This piece is the front side of a pit-cover frame set in concrete. It holds the concrete back up to paving level and carries the free ends of two grating leaves.

Measure from the middle of its outer face, at the underside. Paving level is 30 mm up. The frame's side walls have their inner faces 257 mm to each side. The pit edge is 50 mm in. The leaves' end bars stand with their front faces 7 mm in and their undersides 3 mm up. Two M8 anchor bolts go down into the concrete 235 mm to each side, 25 mm in, and leaf bars pass over them 10 mm above the underside.

In the load test a leaf puts 5 kN on this piece, along 193 mm of a 5 mm thick edge; concrete lies beneath. Outdoors, always wet, for twenty years. We need 1,000 a year.

The piece needs a wall and a seat, so it is an angle: 30 mm wall, 50 mm ledge, 514 mm long to fit between the side walls. The leaf's height sets the ledge at 3 mm, and with concrete under it the load is only bearing: 5000/(193 x 5) = 5 MPa. S235 sheet is enough.

It is laser-cut and bent once on the press brake. The inside radius is 3 mm, so the bend ends 6 mm from the outer face and the leaf, at 7 mm, stands on the flat.

The anchor holes are 9 mm for M8 and well clear of the bend. Above the ledge there is 7 mm of room, which takes a plain hexagon head of 5.3 mm but no washer. The rail is welded to the side walls and hot-dip galvanized with the whole frame, so the welds are coated too.

CAD program (CadQuery, mm):

```python
"""Front rail."""

import cadquery as cq

SIZE = 520
HEIGHT = 30
LEDGE = 50
SHEET = 3
BEND_R = 3
ANCHOR_HOLE = 9  # at each front corner, for the builder's M8 anchor bolt (ISO 273), its head under the bars
HALF = SIZE / 2
INSIDE = HALF - SHEET
ANCHORS = [(side * (HALF - LEDGE / 2), LEDGE / 2) for side in (-1, 1)]


def angle(length, ledge, bend_r=BEND_R):
    """A rail's bent length. Its outer face stands at y = 0."""
    bent = (
        cq.Workplane("YZ")
        .polyline([(0, 0), (ledge, 0), (ledge, SHEET), (SHEET, SHEET), (SHEET, HEIGHT), (0, HEIGHT)])
        .close()
        .extrude(length / 2, both=True)
    )
    for corner, radius in (SHEET, bend_r), (0, bend_r + SHEET):
        bent = bent.edges(cq.selectors.NearestToPointSelector((0, corner, corner))).fillet(radius)
    return bent


rail = (
    angle(2 * INSIDE, LEDGE)
    .copyWorkplane(cq.Workplane("XY", origin=(0, 0, HEIGHT)))
    .pushPoints(ANCHORS)
    .hole(ANCHOR_HOLE)
)

result = rail
```
